- Task: the outlet of a crop-spray nozzle. It turns spinning liquid into a hollow cone of about 55 degrees, 0.4 l/min at 3 bar.
- Datum: the shoulder that meets a flat seal, 8 x 11 x 1 mm, squeezed to 0.8 mm.
- Nozzle body above: M8 x 1 internal thread, from 0.8 to 17.6 mm above the datum.
- A loose plastic core, 4.2 mm across, sits inside on a 118 degree seat that starts 4.5 mm below the datum. It delivers the liquid tangentially into a 2.5 mm circle. A flat tail, 4.7 mm wide, rises from it.
- Unscrewed by hand for cleaning.
- Liquids may hold abrasive powder and corrosive salts.
- Nine per boom, 9,000 a year.

The orifice sets the dose, so it must neither wear nor corrode quickly. Stainless 303 holds up better than plastic or brass against powder, and it machines freely enough for 9,000 turned parts a year. Corrosion is its weak spot: the sulphur that eases machining also lets chlorides pit it sooner than 304 or 316. The tips must therefore be rinsed with clean water after each day's spraying, and made of 316 if chlorides are sprayed often.

Ordinary drills make the whole inside. A 5 mm drill runs down from the top, and its 118 degree point leaves the core's seat. A 2.5 mm drill goes on to form the swirl chamber, about 5 mm long. From the nose, a 1 mm hole, 1 mm long, is the orifice. At 0.4 l/min the mean speed through it is 8.5 m/s.

Outside, the M8 thread starts after a 1.6 mm undercut, so that the shoulder closes on its seal. The wall there is 0.8 mm, plenty at 3 bar. The 10.4 mm head is there for the fingers. Below it the nose narrows to 5.6 mm and ends 12 mm under the shoulder.

The head has a straight knurl of 0.8 mm pitch, 0.3 mm deep, from 1 to 5 mm below the shoulder; the first millimetre stays smooth for the seal. On a smooth head, a pinch of 50 N at a wet friction of 0.2 gives only 0.1 N m, too little to count on once salts have dried in the thread. The ridges key into skin or glove. If that is worth a friction of 0.5, the same pinch gives 0.26 N m. A tip that still sticks is soaked in water until the salts let go.

CAD program (CadQuery, mm):

```python
"""Nozzle tip, nose down. The shoulder, which is the brief's datum, lies at z = -98; z = 0 is the boom's axis."""

import math
import cadquery as cq

CONE_END = -98
TIP_END = -110
TIP_R = 5.2
TIP_NOSE = 2.8
TIP_THREAD, TIP_TOP, TIP_BORE, TIP_SEAT = 8, CONE_END + 17.6, 5, CONE_END - 4.5
SWIRL_D = 2.5
ORIFICE = 1
KNURL_TEETH, KNURL_DEPTH = 41, 0.3  # straight, 0.8 pitch


def tan(degrees):
    return math.tan(math.radians(degrees))


def half_section(points):
    """Radius and height, to revolve about z."""
    return cq.Workplane("XZ").polyline(points).close()


def tip_floor(radius):
    """The cone that the drill leaves in the tip, on which the swirl core sits."""
    return TIP_SEAT - (TIP_BORE / 2 - radius) / tan(59)


SWIRL_END = TIP_END + 1 + (SWIRL_D - ORIFICE) / 2 / tan(59)

r, relief = TIP_THREAD / 2, TIP_THREAD / 2 - 0.7
tip = half_section([
    (TIP_BORE / 2, TIP_TOP), (r - 0.6, TIP_TOP), (r, TIP_TOP - 0.6), (r, CONE_END + 1.6),
    (relief, CONE_END + 1.6), (relief, CONE_END), (TIP_R, CONE_END), (TIP_R, CONE_END - 5),
    (TIP_NOSE, CONE_END - 7), (TIP_NOSE, TIP_END + 1.2), (TIP_NOSE - 1.2, TIP_END),
    (ORIFICE / 2, TIP_END), (ORIFICE / 2, TIP_END + 1), (SWIRL_D / 2, SWIRL_END),
    (SWIRL_D / 2, tip_floor(SWIRL_D / 2)), (TIP_BORE / 2, TIP_SEAT),
]).revolve(360, (0, 0, 0), (0, 1, 0))

knurl = (
    cq.Workplane("XY")
    .workplane(offset=CONE_END - 1)  # the knurl leaves the shoulder's edge smooth
    .polarArray(TIP_R, 180 / KNURL_TEETH, 360, KNURL_TEETH)
    .polygon(4, 2 * KNURL_DEPTH)
    .extrude(-5)  # runs out in the taper below the head
)

result = tip.cut(knurl)
```
